The deck of a model truck is made of two polystyrene sheets, each 2 mm thick and 100 mm wide, that butt together across the truck. A piece on each side has to hold the seam level from below.
- The frame rail's outer face is 24 mm from the centre line and the deck's edge is at 50 mm. The piece lies between them, against the underside.
- The two pieces together pass up to 10 N across the seam, from the load on the rear sheet.
- It goes in from the side, after both sheets are in place.
- Two are needed a year.

A butt joint in 2 mm sheet is only 2 mm deep and opens easily when the sheets bend, so I lap it. The splice is polystyrene like the deck, because solvent then welds the two into one. It is routed from 1 mm sheet.

Across the truck there are 26 mm between rail and deck edge. I use 24 and leave 1 mm at each end, so the piece slides in freely and doesn't show at the edge. Along the truck it is 15 mm, 7.5 mm on each sheet. That gives 180 mm² of weld a side, and 5 N on it is under 0.03 MPa. A plain rectangle fits either way round and on both sides.

The part in build123d (millimetres):

```python
"""Deck splice, drawn about its own middle, which lies 37 mm from the truck's centre line; x runs along the truck, and z = 0 is the underside."""

from build123d import *

X = Vector(1, 0, 0)
Z = Vector(0, 0, 1)
CUT = Mode.SUBTRACT
THIN = 1
SPLICE = (15, 24)


def at(origin, z=Z, x=None):
    """A place with its z along z and its x as near to x as it can be."""
    z = Vector(z).normalized()
    x = Vector(x) if x is not None else (X if abs(z.X) < 0.9 else Z)
    return Plane(origin=Vector(origin), x_dir=x - z * x.dot(z), z_dir=z).location


def barrel(d, a, b, mode=Mode.ADD):
    a, b = Vector(a), Vector(b)
    with Locations(at((a + b) / 2, b - a)):
        Cylinder(d / 2, (b - a).length, mode=mode)


def outline(points, plane=Plane.XY, radius=0):
    area = sum(a[0] * b[1] - a[1] * b[0] for a, b in zip(points, points[1:] + points[:1]))
    with BuildSketch(plane) as s:
        Polygon(*(points if area > 0 else points[::-1]), align=None)
        if radius:
            fillet(s.vertices(), radius)
    return s.sketch


def rectangle(xs, ys):
    return [(xs[0], ys[0]), (xs[1], ys[0]), (xs[1], ys[1]), (xs[0], ys[1])]


def centred(length, width):
    return rectangle((-length / 2, length / 2), (-width / 2, width / 2))


shape = centred(*SPLICE)
t = THIN
holes = ()
windows = ()

with BuildPart() as p:
    extrude(outline(shape) if isinstance(shape, list) else shape, amount=t, dir=Z)
    for x, y, d in holes:
        barrel(d, (x, y, 0), (x, y, t), CUT)
    for window in windows:
        extrude(outline(window, radius=1.2), amount=t, dir=Z, mode=CUT)

result = p.part
```
